- Carries a tool plate up and down past a fixed cover; 300 a year.
- Datum: guide block tops (f = 0, forwards positive), middle of the blocks.
- Two blocks at x = ±23: M3 threads, 16 mm apart vertically, 15 across, 3 mm deep.
- Housing walls: inner faces x = ±35, front edges f = 14.5.
- Cover: f = 25 to 29, x = ±31.
- Tool plate: back at f = 35; M4 at (±36.5, ±18), 3 mm dowels at (±37, 9).
- Belt: within x = ±8.4, up to f = 3. The slider passes its lower wheel, 18 mm across and centred at x = 0, whose screw head reaches f = 7.2.
- Belt clamp: seat f = 8, 16 x 18 mm, from x = -5.3 to 10.7, centred at z = 9; M3 threads at x = -2.6, z = 3.5 and 14.5; key access at (3.1, 9).
- Home flag: on the upper end, M3 at x = 12.5 and 18.5, f = 4.5.
- Stops: rubber buffers, 10 mm across, meet the lower end at x = 0, f = 16 and the upper end at x = -17, f = 4.5; the height of 51 mm sets the travel between them.
- Load: 5 kg, 67 mm ahead of the datum; 200 mm/s.

The cover lies between the blocks and the tool, so the slider reaches round it. A solid middle sits on the blocks and stops 1 mm behind the cover. Two ears pass its edges with 1 mm to spare and end 6 mm in front of it, where the tool plate is screwed on.

The ears join the middle through 8 mm of metal, 51 mm tall. The tool's moment is 49 N x 67 mm = 3.3 N m, half in each ear, which twists that section with less than 2 MPa.

The block screws are sunk from the front so that 9.5 mm stays under their heads. An M3 x 12 then has 2.5 mm in a 3 mm thread. The outer counterbores cut slightly into the ears so that the screw heads get in.

A channel and pocket 8 mm deep clear belt and clamp. Dowel holes let the tool plate return to its place.

I mill it from 6061 in three set-ups, from the front, the back and the upper end, and anodise it.

The model, in CadQuery:

```python
"""Z slider. Its ears pass both edges of the cover. The origin is the brief's datum, but forwards is -y: y = -f."""

import math
import cadquery as cq

DOWN = (0, 0, -1)
FRONT = (0, -1, 0)
SIDES = (-1, 1)
PITCH = {3: 0.5, 4: 0.7}
CLEARANCE = {3: 3.4}
COUNTERBORE = {3: 6}
PRESS = 0.02
DOWELS = {3: 8}  # ISO 2338, diameter and length; half is pressed into one piece, half slips into the next
BELT_PITCH = 3
TEETH = 20
Z_TEETH = 16
PITCH_R = {teeth: teeth * BELT_PITCH / (2 * math.pi) for teeth in (TEETH, Z_TEETH)}
HOLDER_Z = 28
HOLDER_SCREW = (5.5, -0.7)
JAW_SCREW_Y = 5
KEY_HOLE = 2.6
FLAG_SCREW_Y = (5.5, 11.5)
FLAG_SCREW_Z = 4.5
RAILS = {  # width, height, waist, pitch, counterbore; block: width, length, steel length, height, gap, holes along and across, thread
    9: (9, 6.5, 7.4, 20, 3.5, 20, 39.9, 29.9, 10, 2, 16, 15, 3)}
RAIL_SEAT = 1
Z_PAD = 11
Z_RAIL_X = 23
Z_SENSOR_X = 24
Z_HOLDER_Z = 9
SLIDER_L, SLIDER_X, SLIDER_PAD_X, SLIDER_Y, EAR_X = 51, 41.5, 34, (-16, -24, -35), 32
Z_BELT_WAY, Z_HOLDER_POCKET = 9.5, (22, 24, 3)
PLATE_SCREW_X = 36.5
PLATE_PITCH = 18
PLATE_DOWEL_X, PLATE_DOWEL_ROWS = 37, (0.5, 1.5, -0.5, -1.5)  # one row for each height that the plate can be set to


def tapped(m, depth):
    """A blind thread, drilled three pitches deeper."""
    return m - PITCH[m], m, depth, depth + 3 * PITCH[m]


def counterbored(m, sink, depth):
    return CLEARANCE[m], COUNTERBORE[m], sink, depth


def dowel_hole(d, fit):
    """Reamed blind over a deeper drilling."""
    return d - 0.2, d + fit, DOWELS[d] / 2 + 1, DOWELS[d] / 2 + 1.5


def symmetric(half):
    return half + [(-x, y) for x, y in reversed(half)]


Z_BLOCK_Y = RAIL_SEAT - Z_PAD - RAILS[9][8]
SLIDER_HOLDER_Y = -HOLDER_Z - Z_BLOCK_Y
SLIDER_BLOCK_Z = [s * RAILS[9][10] / 2 for s in SIDES]
SLIDER_BLOCK_X = [a * Z_RAIL_X + s * RAILS[9][11] / 2 for a in SIDES for s in SIDES]

pad, face, ear = SLIDER_Y
half = [(Z_BELT_WAY, SLIDER_HOLDER_Y), (Z_BELT_WAY, 0), (SLIDER_PAD_X, 0), (SLIDER_PAD_X, pad), (SLIDER_X, pad), (SLIDER_X, ear), (EAR_X, ear), (EAR_X, face)]
width, height, radius = Z_HOLDER_POCKET
pocket = (
    cq.Workplane("XZ", origin=(0, 0, Z_HOLDER_Z))
    .rect(width, height)
    .extrude(-SLIDER_HOLDER_Y)
    .edges("|Y")
    .fillet(radius)
)
slider = cq.Workplane("XY").polyline(symmetric(half)).close().extrude(SLIDER_L / 2, both=True).cut(pocket)

# Guide blocks, plate screws and plate dowels, all from the front of the ears
front = cq.Workplane("XZ", origin=(0, ear, 0))
slider = (
    slider.copyWorkplane(front)
    .pushPoints([(x, z) for x in SLIDER_BLOCK_X for z in SLIDER_BLOCK_Z])
    .cboreHole(*counterbored(3, -ear - 9.5, -ear))
    .copyWorkplane(front)
    .pushPoints([(x * PLATE_SCREW_X, z * PLATE_PITCH) for x in SIDES for z in SIDES])
    .cboreHole(*tapped(4, 10))
    .copyWorkplane(front)
    .pushPoints([(x * PLATE_DOWEL_X, PLATE_DOWEL_ROWS[0] * PLATE_PITCH) for x in SIDES])
    .cboreHole(*dowel_hole(3, -PRESS))
)

# Belt holder: its two screws and the hole for the key
wall = SLIDER_HOLDER_Y - face
holder = cq.Workplane(cq.Plane(origin=(PITCH_R[Z_TEETH] - PITCH_R[TEETH], face, Z_HOLDER_Z), xDir=DOWN, normal=FRONT))
slider = (
    slider.copyWorkplane(holder)
    .pushPoints([(s * HOLDER_SCREW[0], HOLDER_SCREW[1]) for s in SIDES])
    .cboreHole(*counterbored(3, 6, wall))
    .copyWorkplane(holder)
    .pushPoints([(0, JAW_SCREW_Y)])
    .hole(KEY_HOLE, wall)
)

# Sensor flag, on the top end
slider = (
    slider.copyWorkplane(cq.Workplane("XY", origin=(Z_SENSOR_X, 0, SLIDER_L / 2)))
    .pushPoints([(-y, -FLAG_SCREW_Z) for y in FLAG_SCREW_Y])
    .cboreHole(*tapped(3, 5))
)

result = slider
```
